- Behind the buttocks, a strap keeps a powered hip frame from riding forward and up. This is its fixed left part; the adjustable part comes from the right.
- Datum: the middle of the hip axis, with the frame at the second of its four widths.
- Ladder lock for 38 mm webbing: its fixed 4 mm bar stands 127 mm behind, 21 mm to the left and 11 mm below.
- Left hip wing, of cloth: its inner face is 182 mm to the left, flat up to 36 mm behind the axis, then curving inward with a radius of 61 mm to its rear edge, about 75 mm behind the axis at the strap. The strap should end on it about 22 mm above the axis.
- Pull: up to 120 N.
- Four a year, in contact with clothing and sat upon.

All adjustment happens on the other side of the lock, so this end can be permanent, with nothing to slip. I use 38 mm webbing, 1.5 mm thick, to fill the lock; 120 N gives 2.1 MPa.

One end turns round the fixed bar and runs back to 57 mm from it, one and a half widths; its last 43 mm lie on the strap and are sewn there, flat enough to sit on. From there the strap runs level behind the buttocks, 11 mm below the axis, and then climbs 33 mm to its end on the wing. The level part pulls straight on the lock, and the climb brings the strap up to where the wing takes it. The flat strap turns upward by 12° where the climb begins, 62 mm from the bar, and straight webbing doesn't bend edgewise: its upper edge would hang 8 mm slack. So it has a dart there, 8 mm wide at the upper edge and running out to nothing at the lower, folded to the side away from the wearer and sewn flat. With the fold the strap is 4.5 mm thick at that place, and the fold lies clear of the sewn lap's end. At the wing it lies on the inner face and is sewn there, roughly 50 mm long.

The model, in CadQuery:

```python
"""Seat anchor strap."""

import math
from itertools import accumulate
import cadquery as cq

HIP_HALF_WIDTH = 184                # to the hip wings' outer faces, at the second of the frame's four widths
LAY = 0.05                          # between layers of cloth
WEBBING_T = 1.5
BEND_X = 36
BEND_R = 63
BEND_Y = HIP_HALF_WIDTH - BEND_R
WING_T = 2
BELT_W = 38
SEAT_X, SEAT_R, SEAT_LEAVES, SEAT_START, SEAT_Z_ENDS, SEAT_Z_BACK = 124, 75, 50, 28, 22, -11
BUCKLE_BAR_Y = 33
BUCKLE_BAR_D = 4
LOCK_BAR_Y = 47
LOCK_BAR_D = 3
FIXED_BAR_Y = 11
SEAT_LOCK_Y, SEWN_LAP = -10, 1.5                        # the lock's place is at the second of the frame's four widths; the sewn end lies so many webbing widths from the fixed bar


def polar(r, angle):
    return r * math.cos(math.radians(angle)), r * math.sin(math.radians(angle))


def course(circles):
    """The mid-line of a strip that runs over circles (x, y, r): r > 0 turns left, r < 0 right, 0 is an end.
    Gives runs (distance, x, y, heading, length, radius)."""
    lines = []
    for (x0, y0, r0), (x1, y1, r1) in zip(circles, circles[1:]):
        apart = math.hypot(x1 - x0, y1 - y0)
        heading = math.atan2(y1 - y0, x1 - x0) - math.asin((r1 - r0) / apart)
        lines.append((x0 + r0 * math.sin(heading), y0 - r0 * math.cos(heading), heading, math.sqrt(apart ** 2 - (r1 - r0) ** 2), 0))
    runs = []
    for line, after, (_, _, r) in zip(lines, lines[1:] + [None], circles[1:]):
        runs.append(line)
        if r:
            length = abs(r) * ((after[2] - line[2]) * math.copysign(1, r) % math.tau)
            runs.append((*along((0, *line), line[3]), length, r))
    starts = [0, *accumulate(run[3] for run in runs)]
    return [(s, *run) for s, run in zip(starts, runs)]


def along(run, s):
    """Place and heading at distance s on a run."""
    start, x, y, heading, _, r = run
    if not r:
        return x + (s - start) * math.cos(heading), y + (s - start) * math.sin(heading), heading
    turned = heading + (s - start) / r
    return x + r * (math.sin(turned) - math.sin(heading)), y - r * (math.cos(turned) - math.cos(heading)), turned


def end_of(runs):
    return runs[-1][0] + runs[-1][4]


def face_at(run, s, height=0.0):
    """The plane that touches the strip's mid-surface at distance s: x along it, y up."""
    x, y, heading = along(run, s)
    return cq.Plane(origin=(x, y, height), xDir=(math.cos(heading), math.sin(heading), 0), normal=(math.sin(heading), -math.cos(heading), 0))


def back_bend(inset):
    return BEND_X, -BEND_Y, BEND_R - inset


BUCKLE_LOOP = (BUCKLE_BAR_D + WEBBING_T + LAY) / 2
LOCK_LOOP = (LOCK_BAR_D + WEBBING_T + LAY) / 2
LOCK_BAR_X = BUCKLE_LOOP - WEBBING_T - LAY - LOCK_LOOP
LAYER, LOCK_REACH = WEBBING_T + LAY, LOCK_BAR_Y - BUCKLE_BAR_Y


def seat_bends():
    """From behind the buttocks to the left wing."""
    inset = WING_T + LAYER / 2
    x, y, r = back_bend(inset)
    (c, s), rise = polar(1, SEAT_LEAVES), SEAT_R - r
    centre_y = y + (rise + (SEAT_X - SEAT_R - x) * s) / c
    return [(SEAT_X - SEAT_R, centre_y, -SEAT_R), (x, y, -r), (SEAT_START, -HIP_HALF_WIDTH + inset, 0)]


def seat_course():
    """Sewn round the ladder lock's fixed bar, and to the left wing."""
    bar_x, bar_y = SEAT_X + BUCKLE_LOOP, SEAT_LOCK_Y - FIXED_BAR_Y
    return course([
        (SEAT_X + LAYER, bar_y - SEWN_LAP * BELT_W, 0),
        (bar_x - LOCK_BAR_X, bar_y - LOCK_REACH, -LOCK_LOOP),
        (bar_x, bar_y, BUCKLE_LOOP),
        *seat_bends(),
    ])


def level_strap(runs):
    """The part that lies level behind the buttocks and round the lock's bar."""
    def beside(run, part, way):
        x, y, heading = along(run, run[0] + part * run[4])
        return x - way * WEBBING_T / 2 * math.sin(heading), y + way * WEBBING_T / 2 * math.cos(heading)

    plan = cq.Workplane("XY", origin=(0, 0, SEAT_Z_BACK - BELT_W / 2)).moveTo(*beside(runs[0], 0, 1))
    for run in runs:
        if run[5]:
            plan = plan.threePointArc(beside(run, 0.5, 1), beside(run, 1, 1))
        else:
            plan = plan.lineTo(*beside(run, 1, 1))
    plan = plan.lineTo(*beside(runs[-1], 1, -1))
    for run in reversed(runs):
        if run[5]:
            plan = plan.threePointArc(beside(run, 0.5, -1), beside(run, 0, -1))
        else:
            plan = plan.lineTo(*beside(run, 0, -1))
    return plan.close().extrude(BELT_W)


def rising_run(run, middle):
    """One run of the part that rises to the wing; middle gives the height of the strap's mid-line at a distance."""
    start, x, y, heading, length, r = run
    half = BELT_W / 2
    if not r:
        z0, z1 = middle(start), middle(start + length)
        return (
            cq.Workplane(face_at(run, start))
            .polyline([(0, z0 - half), (length, z1 - half), (length, z1 + half), (0, z0 + half)])
            .close()
            .extrude(WEBBING_T / 2, both=True)
        )
    sections = []
    for k in range(9):
        s = start + length * k / 8
        plane, low, high, n = face_at(run, s), middle(s) - half, middle(s) + half, WEBBING_T / 2 + 1
        corners = [(0, low, -n), (0, low, n), (0, high, n), (0, high, -n)]
        sections.append(cq.Wire.makePolygon([plane.toWorldCoords(c) for c in corners], close=True))
    centre = (x - r * math.sin(heading), y + r * math.cos(heading), -100)
    barrel = (
        cq.Workplane(cq.Plane(origin=centre, xDir=(-1, 1, 0), normal=(0, 0, 1)))   # the seam lies away from the strap
        .circle(abs(r) + WEBBING_T / 2)
        .circle(abs(r) - WEBBING_T / 2)
        .extrude(200)
    )
    return barrel.intersect(cq.Workplane(obj=cq.Solid.makeLoft(sections)))


def seat_dart(runs):
    """Takes up the upper edge's slack where the climb begins: a fold two layers thick, on the side away from the wearer.
    It is drawn 1 mm inside the strap's edges."""
    start, edge, t = runs[-4][0], BELT_W / 2 - 1, 2.5 * WEBBING_T      # from the strap's mid-surface
    half = BELT_W * (SEAT_Z_ENDS - SEAT_Z_BACK) / (end_of(runs) - start) / 4
    return (
        cq.Workplane(face_at(runs[-4], start, SEAT_Z_BACK))
        .polyline([(-half, edge), (half, edge), (half, -edge)])
        .close()
        .extrude(-t)
    )


runs = seat_course()
climb_start, climb_end = runs[-4][0], end_of(runs)


def mid_height(s):
    """Level behind the buttocks, and rising from there to the wing."""
    return SEAT_Z_BACK + (SEAT_Z_ENDS - SEAT_Z_BACK) * (s - climb_start) / (climb_end - climb_start)


piece = level_strap(runs[:-4])
for run in runs[-4:]:
    piece = piece.union(rising_run(run, mid_height), tol=1e-4)

result = piece.union(seat_dart(runs))
```
